On a fixed 2 mm hardened pin in a small greased gearbox, a compound gear 6.3 mm long must run midway between two end faces 13.7 mm apart, kept there by two equal spacers with a little end float. The gear is bronze where it meets them, with a 3.02 mm end on one side that has a steel wheel pressed round it; it turns at up to 2,440 rpm and, having straight teeth, gives no steady axial push. Neighbouring gears sweep to within 1.62 mm of the pin's centre beside each spacer, and 12,000 spacers are used a year.

The load is only light rubbing in grease, so the spacer can be a plain ring turned and reamed from free-cutting brass bar, which suits 12,000 a year.

Length comes from the stack: two spacers of 3.5 mm and the 6.3 mm gear fill 13.3 of the 13.7 mm, leaving 0.4 mm of float in all.

The outside is 2.8 mm. Neighbouring teeth pass 1.62 mm from the pin's centre, so anything over 3.24 mm would touch them; at 2.8 mm there is 0.22 mm of air. It is also smaller than the gear's 3.02 mm end, so it rubs on the bronze and never on the steel wheel round it.

The 2.03 mm bore slides over the pin. Its 0.15 mm chamfers help when the ring is threaded on by hand, and both ends are alike, so it can't be fitted the wrong way round.

The model, in CadQuery:

```python
"""Gear spacer."""

import cadquery as cq

BOX_L = 19
PLATE_T = 3.5
HOUSING_L = BOX_L - PLATE_T
PIN_BORE = 2.03  # in plate, housing and spacers
BOSS_A_TOP = 2.5
BOSS_B_TOP = 1.8
SPACER_D = 2.8
GEAR_CHAMFER = 0.15
END_PLAY = 0.1  # a quarter of the play along the pin; with all of it taken up, each gear still clears its neighbours by 0.25
STAGE_L = (HOUSING_L - BOSS_A_TOP - 4 * END_PLAY) / 2
SPACER_L = (HOUSING_L - BOSS_B_TOP - 4 * END_PLAY - STAGE_L) / 2


spacer = (
    cq.Workplane("XY")
    .circle(SPACER_D / 2)
    .circle(PIN_BORE / 2)
    .extrude(SPACER_L)
    .faces("|Z")
    .edges(cq.selectors.RadiusNthSelector(0))
    .chamfer(GEAR_CHAMFER)
)

result = spacer
```
